An operator turns a small vacuum valve through 90° with this part and reads its setting from it: upright is open, sideways is shut.

It fits on the valve's spigot, which points to the back. The spigot is 10 mm in diameter and 7.5 mm long, with a flat 3 mm from its axis on the side that faces down when the valve is open. It has an M3 thread in its end. An M3 × 8 pan-head screw and a 7 mm wave washer 0.5 mm thick hold the part on, and at least 4.5 mm of thread should engage.

Measured from the valve's vertical centre line, the spigot starts 13.55 mm back, behind an 18 mm collar. A cup shank 24 mm in diameter stands on that same centre line, just above the valve, and the part must pass behind it.

Allow for 0.5 N m, wet gloves, ethanol and repeated 121 °C steam. Make 4,000 a year.

At 4,000 a year a moulding tool is worthwhile, and PEI keeps its strength in 121 °C steam.

The hub is 15 mm across with a D-shaped socket, 10.2 mm with its flat at 3.1 mm, so it slips on with 0.1 mm all round. The socket is 7 mm deep and the spigot 7.5 mm long. The hub's floor therefore lands on the spigot's end before the hub touches the collar, and the whole lever stays 2 mm behind the cup's shank. The 2.5 mm floor and the washer leave 5 mm of screw in the thread.

A single blade reaches 28 mm from the axis, so its direction shows the setting. It is 4.4 mm wide and 9.5 mm deep. At 0.5 N m the tip force is 18 N, and bending at the hub is about 18 × 20 / 28 = 13 MPa. Two-millimetre fillets join blade to hub. The outside has 1° of draft and the socket 0.6°, both towards the open side.

The part in CadQuery (millimetres):

```python
"""Valve lever.

The origin lies on the spigot's axis at the hub's open face, 14.05 mm behind the valve's
vertical centre line. Z points to the back, and -Y, where the blade lies, is up when the valve is open.
"""

import math

import cadquery as cq

SPIGOT_D = 10
SPIGOT_FLAT = 3
HUB_D, SOCKET_L, HUB_FLOOR, HUB_PLAY, SCREW_CLEAR = 15, 7, 2.5, 0.2, 3.4
BLADE_L, BLADE_T, DRAFT = 28, 4.4, 1
NECK_R = 2

# Neck fillets, tangent to the hub and to the sides of the blade
hub_r, blade_r = HUB_D / 2, BLADE_T / 2
neck_x = blade_r + NECK_R
neck_y = -math.sqrt((hub_r + NECK_R) ** 2 - neck_x**2)
hub_x = neck_x * hub_r / (hub_r + NECK_R)
hub_y = neck_y * hub_r / (hub_r + NECK_R)

lever = (
    cq.Workplane("XY")
    .moveTo(hub_x, hub_y)
    .threePointArc((0, hub_r), (-hub_x, hub_y))
    .tangentArcPoint((-blade_r, neck_y), relative=False)
    .lineTo(-blade_r, blade_r - BLADE_L)
    .threePointArc((0, -BLADE_L), (blade_r, blade_r - BLADE_L))
    .lineTo(blade_r, neck_y)
    .tangentArcPoint((hub_x, hub_y), relative=False)
    .close()
    .extrude(SOCKET_L + HUB_FLOOR, taper=DRAFT)
)

# D-shaped socket, widest at its mouth
mouth = SOCKET_L * math.tan(math.radians(0.6 * DRAFT))
socket_r = (SPIGOT_D + HUB_PLAY) / 2 + mouth
flat_y = SPIGOT_FLAT + HUB_PLAY / 2 + mouth
flat_x = math.sqrt(socket_r**2 - flat_y**2)
socket = (
    cq.Workplane("XY")
    .moveTo(-flat_x, flat_y)
    .threePointArc((0, -socket_r), (flat_x, flat_y))
    .close()
    .extrude(SOCKET_L, taper=0.6 * DRAFT)
)

result = (
    lever.cut(socket)
    .faces("<Z")
    .workplane(origin=(0, 0, 0))
    .hole(SCREW_CLEAR)
)
```
